Six of these carry the cargo in a basket behind a car, so 120,000 are needed a year. Each spans 621.7 mm from the face of an upright flat bar, 25.4 mm high, to the inner face of a rail of 19.05 mm square S355 tube with a 1.4 mm wall; it is welded all round at both ends, centred on both neighbours, and its top should lie level with the rail's. It takes a sixth of 2,225 N, spread along its length and tripled on bad roads, and must not trap water in rain and road salt.

Taken as simply supported, the bar sees 371 N × 0.622 m / 8 = 29 N m. The rail's own tube has a section modulus of about 0.525 cm³, so the stress is 55 MPa, or 165 MPa on bad roads. That is well under the 355 MPa yield, so I use the same tube. Its top then lies level with the rail's, and the shop stocks one size.

At 120,000 a year the piece has to be plain. It is sawn square in bundles to 621.7 mm, with no notches or bends.

The welds close both ends, so the bar needs openings of its own. Two 4 mm holes are drilled in the underside, 25 mm from each end. They vent the tube and drain it whichever way it tilts. The bending there is not small, since the welds hold the ends: with the flat bar's end held rigid and the rail's free to turn, the hole near the flat bar sees about 23 N m. The section modulus left at the hole is about 0.45 cm³, so the stress is 51 MPa, or 154 MPa on bad roads, still well under yield. The cargo also puts the underside in compression there, which is the better side for a hole. The bar is powder coated with the frame after welding.

The model, in FreeCAD:

```python
"""Floor bar."""

import FreeCAD as App
import Part
from FreeCAD import Vector

BASKET_L = 1345
BEAM = 50.8
TUBE = 19.05
TUBE_WALL = 1.4
TUBE_R = 1.5  # stock tube has round corners
BAR_T = 6.35
DRAIN_D = 4  # holes in the undersides vent and drain the tubes
FLOOR_DRAIN_X = 25
ROOT_X = BEAM / 2 + BAR_T  # the mounting bar's outer face
REACH = BASKET_L / 2 - ROOT_X - TUBE / 2  # from there to the middle of the outer end
FLOOR_BAR_L = REACH - TUBE / 2
FLOOR_DRAINS = [(FLOOR_DRAIN_X, 0), (FLOOR_BAR_L - FLOOR_DRAIN_X, 0)]


def rounded_bar(size, r):
    bar = Part.makeBox(FLOOR_BAR_L, size, size, Vector(0, -size / 2, -size / 2))
    long_edges = [e for e in bar.Edges if abs(e.Curve.Direction.x) > 0.5]
    return bar.makeFillet(r, long_edges)


bore = rounded_bar(TUBE - 2 * TUBE_WALL, TUBE_R - TUBE_WALL)
drains = [
    Part.makeCylinder(DRAIN_D / 2, TUBE, Vector(x, y, 0), Vector(0, 0, -1))
    for x, y in FLOOR_DRAINS
]

result = rounded_bar(TUBE, TUBE_R).cut(bore).cut(drains)
Part.show(result)
```
